We need the gear on the motor that swings a palletizing robot about its column. Distances are measured down from the motor's flange face.

- Motor shaft: 32 mm, ending at 45 mm, with a 40 mm shoulder at 8 mm. Its key is 10 mm wide and runs from 10 to 42 mm. The end is tapped M8 for a 40 × 6 mm end washer.
- Mating gear: 117 teeth, module 2.5, 20°, from 23 to 45 mm. Its axis is 187.5 mm away. Its teeth are cut 0.12 mm thin; make yours the same.
- Room: 106 mm across down to 50 mm, then 52 mm across to 57 mm.

Torque is 20 N m continuous and 50 N m peak, reversing at every move, at up to 4,000 rpm in gear oil. It mustn't creep on the shaft. We build 100 a year.

The centre distance fixes the tooth count: 2 × 187.5 / 2.5 − 117 = 33. At 50 N m the tooth force is 50 / 0.04125 = 1,210 N, about 60 MPa at the root over the 22 mm mesh, which quenched and tempered 42CrMo4 carries easily. The blank is turned and the teeth are hobbed.

The teeth are 24 mm wide, so they cover the mating gear by 1 mm at each side. A 60 mm hub fills the space up to the shaft's shoulder. Total length is 38 mm, which puts the lower face 1 mm past the shaft's end: the end washer then clamps the pinion and not the shaft.

The bore is 31.98 mm, shrunk on with 0.02 mm of interference so that reversing torque can't rock it. The keyway runs right through. Its floor lies at a radius of 19.3 mm, which leaves 10.7 mm of hub outside it.

CAD program (FreeCAD, mm):

```python
"""Pinion. Shrunk onto the keyed shaft, and held to its shoulder by an end washer.

z = 0 is the lower face, 46 mm below the motor's flange face, and z points up to the motor.
"""

import math
import FreeCAD as App
import Part
from FreeCAD import Vector


def polar(r, angle):
    return Vector(r * math.cos(math.radians(angle)), r * math.sin(math.radians(angle)), 0)


MODULE = 2.5
PINION_TEETH = 33
BACKLASH = 0.12
MOTOR_SHAFT = 32


def gear_outline(teeth):
    """Involute teeth of 20 degrees."""
    pitch_r = MODULE * teeth / 2
    base_r, root_r, tip_r = pitch_r * math.cos(math.radians(20)), pitch_r - 1.25 * MODULE, pitch_r + MODULE

    def half_tooth(r):
        roll = [math.tan(a) - a for a in (math.acos(base_r / pitch_r), math.acos(min(base_r / r, 1)))]
        return math.degrees((math.pi * MODULE / 2 - BACKLASH) / (2 * pitch_r) + roll[0] - roll[1])

    low = max(base_r, root_r)
    flank, edges = (low, (low + tip_r) / 2 - 0.3, tip_r), []
    for k in range(teeth):
        middle, step = 360 * k / teeth, 360 / teeth
        rise = [polar(r, middle - half_tooth(r)) for r in flank]
        fall = [polar(r, middle + half_tooth(r)) for r in reversed(flank)]
        root_start = polar(root_r, middle - half_tooth(low))
        root_end = polar(root_r, middle + half_tooth(low))
        next_root = polar(root_r, middle + step - half_tooth(low))
        if low > root_r:
            edges.append(Part.LineSegment(root_start, rise[0]).toShape())
        edges.append(Part.Arc(*rise).toShape())
        edges.append(Part.LineSegment(rise[-1], fall[0]).toShape())
        edges.append(Part.Arc(*fall).toShape())
        if low > root_r:
            edges.append(Part.LineSegment(fall[-1], root_end).toShape())
        edges.append(Part.LineSegment(root_end, next_root).toShape())
    return Part.Face(Part.Wire(edges))


PINION_WIDE = 24
PINION_LONG = 38
PINION_HUB = 60
PINION_BORE = MOTOR_SHAFT - 0.02
LEAD = 1  # lead-in chamfer at the bore's mouth

pinion = gear_outline(PINION_TEETH).extrude(Vector(0, 0, PINION_WIDE))
hub = Part.makeCylinder(PINION_HUB / 2, PINION_LONG - PINION_WIDE, Vector(0, 0, PINION_WIDE))
pinion = pinion.fuse(hub).removeSplitter()

pinion = pinion.cut(Part.makeCylinder(PINION_BORE / 2, PINION_LONG))
pinion = pinion.cut(Part.makeCone(PINION_BORE / 2, PINION_BORE / 2 + LEAD, LEAD, Vector(0, 0, PINION_LONG - LEAD)))

keyway = Part.makeBox(MOTOR_SHAFT / 2 + 3.3, 10, PINION_LONG, Vector(0, -5, 0))  # keyway DIN 6885, 10 x 8
pinion = pinion.cut(keyway)

result = pinion
Part.show(result)
```
